Please design the moving contact of a three-pole, 250 A switch. Four of them bridge each pole in parallel, two side by side on each face of two fixed copper tongues. The switch holds 12, so we need 360,000 a year.

Take the middle of the bridge as datum. The tongues are 3.5 mm thick and their tips stand 16.5 mm to either side. A plastic slider carries each pair in a pocket 12.6 mm wide and 28 mm long, and moves it 21 mm sideways, off the tongues' bevelled edges. Two keys 5.6 mm long stand at its sides at mid-length, 10.4 mm apart. The pocket's roof is 7.75 mm above the tongue's face, and a leaf spring needs 3.7 mm of that. It presses each contact with about 46 N.

On opening, the ends pass through notches of steel arc plates, whose floors are 57 mm apart.

The switch must carry 9 kA for 1 s and last 8,000 operations.

Each contact carries 250 / 4 = 62.5 A, slides sideways under spring pressure and has to stay in its pocket without a fastener. It is blanked from ETP copper strip, tumbled so that no burr scrapes the tongues, and silvered to keep the contact resistance low.

The section is 6 x 4 mm, so two fit side by side in the 12.6 mm pocket, and each settles on the tongues by itself. With 4 mm of thickness, 3.75 mm remains for the spring.

A notch 1 mm deep and 6 mm long takes the slider's key and holds the blade endwise. It leaves 5 x 4 = 20 mm², or 62.5 / 20 = 3.1 A/mm². Only one side is notched; turned round, the same blank serves the other half of the pair.

The length is 52 mm. Each end overlaps its tongue by 26 - 16.5 = 9.5 mm and still clears the floor of the arc plates' notches by 2.5 mm. The end corners are rounded to 2 mm.

The part in CadQuery (millimetres):

```python
"""Blade."""

import cadquery as cq

BLADE_W, BLADE_T, BLADE_L, NOTCH_W, NOTCH_L = 6, 4, 52, 1, 6  # two lie side by side on each face of the tongues

notch = (
    cq.Workplane("XY", origin=(BLADE_W / 2, 0, 0))
    .box(2 * NOTCH_W, NOTCH_L, BLADE_T, centered=(True, True, False))
    .edges("|Z and <X")
    .fillet(0.5)
)

blade = (
    cq.Workplane("XY")
    .box(BLADE_W, BLADE_L, BLADE_T, centered=(True, True, False))
    .edges("|Z")
    .fillet(2)
    .cut(notch)
)

result = blade
```
